A painted cover of 2 mm 5052 sheet, about 1.3 kg, closes the front of a robot's housing. Its outside must stay free of fixings. Design the bracket that joins its inside to the frame; one drawing should serve all three places, 360 pieces a year.

Datum: housing's middle y 0, floor z 0. The cover's inside is a 518 mm radius about y 390, z 205, on the negative y side. The bracket lies flat against a frame plate that stands square to the cover.

Two frame plates each have 5 mm pins at (−115, 150) and (−115, 215), standing 6 mm proud. The cover slides on to these lengthwise, with 8 mm of travel. The third plate has M5 threads at the same two points. A pillar's side is at y −105. The loads are the cover's weight, foam seals and a person leaning on it.

The cover hangs from its inside, so the bracket has to be permanently joined to thin sheet. I make it of 5052 too, which welds to the cover without a change of alloy. It is a flat laser-cut piece with no bend.

The long edge follows the cover's 518 mm inner radius from z 88 to 230, which gives 142 mm to place short welds along. The opposite edge is straight at y −107, 2 mm clear of the pillar.

A thickness of 3 mm leaves 3 mm of pin showing when the bracket is home, and the 8 mm slide clears the 6 mm pins.

The two holes are 5.3 mm. That is loose enough for both pins to enter together after welding, close enough that the cover does not rattle, and it still passes an M5 screw at the third plate. About 5 mm of metal remains between each hole and the straight edge.

The model, in FreeCAD:

```python
"""Panel lug, drawn flat: x here is the housing's y, y is its height z, and the thickness rises from the frame plate's face at z 0."""

import math
import FreeCAD as App
import Part
from FreeCAD import Vector

SHEET_T = 2
HOOD_W = 260
SIDE_R, SIDE_Z = 520, 205  # the side panels' crown, and the height at which they are widest
PANEL_LUG_T = 3
PANEL_LUG_Y = 107
PANEL_LUG_Z = (88, 230)
PANEL_LUG_HOLES = [(-115, 150), (-115, 215)]
PANEL_LUG_HOLE_D = 5.3


def side_y(z, under=0):
    """Half the width of the housing at a height, on the side panel's outside or so far under it."""
    return HOOD_W / 2 - SIDE_R + math.sqrt((SIDE_R - under) ** 2 - (z - SIDE_Z) ** 2)


edge = [Vector(-side_y(z, SHEET_T), z, 0) for z in (PANEL_LUG_Z[0], SIDE_Z, PANEL_LUG_Z[1])]
arc = Part.Arc(*edge).toShape()
lines = Part.makePolygon([
    edge[2],
    Vector(-PANEL_LUG_Y, PANEL_LUG_Z[1], 0),
    Vector(-PANEL_LUG_Y, PANEL_LUG_Z[0], 0),
    edge[0],
])
profile = Part.Face(Part.Wire([arc] + lines.Edges))
lug = profile.extrude(Vector(0, 0, PANEL_LUG_T))

holes = [Part.makeCylinder(PANEL_LUG_HOLE_D / 2, PANEL_LUG_T, Vector(x, y, 0)) for x, y in PANEL_LUG_HOLES]
result = lug.cut(holes)
Part.show(result)
```
